This part is the turning end of a robot joint, to which the next link is clamped. Datum: the mating face, with z outward.

- Reducer output: Ø76 rim, face at z -14 under a 0.15 mm friction shim, twelve M4 threads on Ø57. Its fixed Ø90 case begins at z -17.
- A Ø100 lip seal runs on it from z -13.5 to -19.5.
- Clamped lip: Ø110, 4 mm thick, 15° flank to a Ø100 neck.
- The next link has an Ø80 H7 bore, sealed by a 1.5 mm O-ring, and a Ø5.1 hole on Ø91 for a Ø5 dowel, which is pressed 6 mm into this part.
- Ø72 circuit board at z -1, three M2.5 screws on Ø64, soldered leads behind it.
- A Ø16 cable tube is held rigidly on the axis and turns with the part. In front of it sits a 3 mm silicone grip, cut Ø16 with ears 20.4 mm across and 3.4 mm wide, and squeezed into a Ø15 seat and a 3 mm keyway.
- 200 Nm at peak, 219 when a power cut brakes the joint from full speed. 600 a year.

Nearly every surface is round and must run true to the reducer, so this is a turned part in 6061-T6, with the screw holes and keyway milled afterwards.

At the back, a Ø76 recess centres it on the reducer's rim. A skirt goes on to z -20.5: outside it is the Ø100 seal track, and inside it is Ø92, which clears the fixed case by 1 mm a side.

The twelve M4 screws sit in counterbores down to z -8, over a web of almost 6 mm. Their heads end at z -4, under the board. Inside Ø56 the floor drops to z -7.5 to give the soldered leads room.

The pilot stands 6 mm high. Its groove is 1.15 mm deep, which squeezes the O-ring by about a fifth.

A Ø22 hub in the middle takes the cable tube in a press fit almost 9 mm long. Above it lies the grip's seat, with a cross slot for the ears, so the leads turn with the flange.

The part in CadQuery (millimetres):

```python
"""Large output flange."""

from math import hypot, radians, tan
import cadquery as cq

# M2.5 and M4
BOARD_M, BOARD_PITCH, BOARD_CORE = 2.5, 0.45, 2.05
GEAR_FREE, GEAR_BORE = 4.5, 7.5

LEAD_IN = 0.5
SLIP = 0.04  # off the diameter of a pilot in its H7 bore

out, ring_w = 75, 25
neck_d, lip_d, lip_t, pilot_d, dowel_d, dowel_pcd = 100, 110, 4, 80, 5, 91  # coupling under the ring
board_d, board_pcd, way_d, seal_w = 72, 64, 56, 6
gear_body, out_d, out_pcd = 90, 76, 57

FLANK = 15
SPIGOT = 6
O_RING_Z = 3
O_RING_GROOVE = (2, 1.15)
NEST, RELIEF = -1, -7.5  # the male side's board seat, and the room under it
BOARD_T = 1.6
BOARD_SCREW = 6
DOWEL_IN = 6
DOWEL_FIT = 0.02
GRIP_SEAT = 15
GRIP_T = 3
GRIP_KEY = (20, 3)
FLANGE_T, FLANGE_WEB = 14, 6
SHIM = 0.15  # friction shim under a flange, which then holds six times the rated torque
GEAR_SCREWS = 12
GEAR_START = 15
TUBE_D = 16
TUBE_SEAT = -5
TUBE_HUB, GRIP_HUB, GRIP_LIP = 22, 18, 13

lip_root = lip_t + (lip_d - neck_d) / 2 * tan(radians(FLANK))
front = out - ring_w / 2 - 1


def broken(points):
    """The points of a turned profile; a third number is a chamfer at that corner."""
    out = []
    for k, (r, z, *size) in enumerate(points):
        for other in (points[k - 1], points[(k + 1) % len(points)]) if size else ():
            share = size[0] / hypot(other[0] - r, other[1] - z)
            out.append((r + (other[0] - r) * share, z + (other[1] - z) * share))
        if not size:
            out.append((r, z))
    return out


def tap_depths(pitch, grip):
    """Depth of thread and of tap drill for a screw that goes in by grip."""
    thread = round(2 * (grip + 2 * pitch) + 0.49) / 2
    return thread, thread + round(4 * pitch + 0.49) / 2


def male_outside():
    """From the root of the lip to the end of the spigot."""
    pilot, (width, depth) = (pilot_d - SLIP) / 2, O_RING_GROOVE
    groove = [
        (pilot, O_RING_Z - width / 2),
        (pilot - depth, O_RING_Z - width / 2),
        (pilot - depth, O_RING_Z + width / 2),
        (pilot, O_RING_Z + width / 2),
    ]
    return [
        (neck_d / 2, -lip_root),
        (lip_d / 2, -lip_t),
        (lip_d / 2, 0, LEAD_IN),
        (pilot, 0),
        *groove,
        (pilot, SPIGOT, LEAD_IN),
    ]


def male_inside():
    nest = board_d / 2 + 0.5
    return [(nest, SPIGOT, LEAD_IN), (nest, NEST), (way_d / 2, NEST)]


def flange_back():
    """From the cable tube's seat over the reducer's pilot to the end of the skirt on which the seal runs."""
    tube, skirt, under = TUBE_D / 2, front - seal_w - 1 - out, -FLANGE_T - 2
    pilot, inner = out_d / 2, gear_body / 2 + 1
    return [
        (GRIP_LIP / 2, TUBE_SEAT),
        (tube, TUBE_SEAT),
        (tube, SHIM - FLANGE_T, LEAD_IN),
        (pilot, SHIM - FLANGE_T),
        (pilot, under, LEAD_IN),
        (inner, under),
        (inner, skirt),
        (neck_d / 2, skirt, 0.8),
    ]


def output_flange_profile():
    floor, top = NEST - GRIP_T, NEST - 1
    hub = [
        (TUBE_HUB / 2, RELIEF),
        (TUBE_HUB / 2, floor),
        (GRIP_HUB / 2, floor),
        (GRIP_HUB / 2, top),
        (GRIP_SEAT / 2, top, LEAD_IN),
        (GRIP_SEAT / 2, floor),
        (GRIP_LIP / 2, floor),
    ]
    return [*flange_back(), *male_outside(), *male_inside(), (way_d / 2, RELIEF), *hub]


flange = (
    cq.Workplane("XZ")
    .polyline(broken(output_flange_profile()))
    .close()
    .revolve(360, (0, 0, 0), (0, 1, 0))
)

# Keyway of the cable grip
keyway = cq.Workplane("XY", origin=(0, 0, NEST - GRIP_T)).slot2D(*GRIP_KEY).extrude(GRIP_T)
flange = flange.cut(keyway)

# Screws into the reducer
flange = (
    flange.copyWorkplane(cq.Workplane("XY"))
    .polarArray(out_pcd / 2, GEAR_START, 360, GEAR_SCREWS)
    .cboreHole(GEAR_FREE, GEAR_BORE, FLANGE_T - FLANGE_WEB, FLANGE_T)
)

# One dowel, so that the contacts meet one way only.
dowel_hole = dowel_d - DOWEL_FIT
flange = (
    flange.copyWorkplane(cq.Workplane("XY"))
    .pushPoints([(-dowel_pcd / 2, 0)])
    .cboreHole(round(dowel_hole - 0.2, 1), dowel_hole, DOWEL_IN, DOWEL_IN + 0.5)
)

# Tapped holes for the board
thread, drill = tap_depths(BOARD_PITCH, BOARD_SCREW - BOARD_T)
flange = (
    flange.copyWorkplane(cq.Workplane("XY", origin=(0, 0, NEST)))
    .polarArray(board_pcd / 2, 0, 360, 3)
    .cboreHole(BOARD_CORE, BOARD_M, thread, drill)
)

result = flange
```
